Under the base of a workshop robot is a round service opening of 162 mm, closed by a flat plate 186 mm across and 2 mm thick, and this part must keep dust and splashes (IP54) out of the joint between plate and base. All sizes share the opening's axis: the plate lies in a recess 188 mm across and 6 mm deep, held by six evenly spaced M4 screws on a 175 mm circle, whose 2.2 mm high heads must stay inside the recess because the base stands flat on a pedestal. The joint is opened only for service, may meet some grease, and is needed 200 times a year.

A flat ring suits this joint, as it needs no groove in the casting. It is cut on a knife plotter from 2 mm closed-cell nitrile sponge, which tolerates grease and needs no die.

The ring is 186 mm outside, like the plate, and 164 mm inside, so its edge stays 1 mm back from the opening. That gives an 11 mm band. The 4.2 mm screw holes lie in its middle, with 3.4 mm of rubber on either side.

The screws are turned down until 1 mm is left under them, a squeeze of 50% there. Gasket, plate and heads then take 1 + 2 + 2.2 = 5.2 mm of the 6 mm recess, so nothing touches the pedestal.

Between the screws, solid rubber would not seal to IP54. To squeeze a 1.2 mm sheet to the same 1 mm, by 17%, takes at least 0.7 MPa, or 8 N per millimetre of band. Over the 88 mm from screw to screw, that would bow a 25 mm wide strip of the aluminium plate's edge by 8 × 88⁴ / (384 × 70 000 × 16.7) = 1.1 mm, five times the 0.2 mm of squeeze, so midway the rubber would lie all but loose. The sponge needs only about 0.15 MPa, or 1.7 N per millimetre. The plate then bows by 1.1 × 1.7 / 8 = 0.2 mm, and midway the sponge is still squeezed from 2 to 1.2 mm, or by about 40%, which keeps out dust and splashes.

The model, in FreeCAD:

```python
"""Hatch gasket."""

import math

import FreeCAD as App
import Part
from FreeCAD import Vector

GASKET = 2  # closed-cell nitrile sponge, free; the screws squeeze it to 1
HATCH = 162
HATCH_SEAT = 188


def ring(circle, count, start=0.0):
    angles = [math.radians(start + 360 * k / count) for k in range(count)]
    return [Vector(circle / 2 * math.cos(a), circle / 2 * math.sin(a), 0) for a in angles]


HATCH_SPOTS = ring(175, 6, 30)

blank = Part.makeCylinder((HATCH_SEAT - 2) / 2, GASKET)
opening = Part.makeCylinder((HATCH + 2) / 2, GASKET)
holes = [Part.makeCylinder(4.2 / 2, GASKET, spot) for spot in HATCH_SPOTS]

result = blank.cut([opening] + holes)
Part.show(result)
```
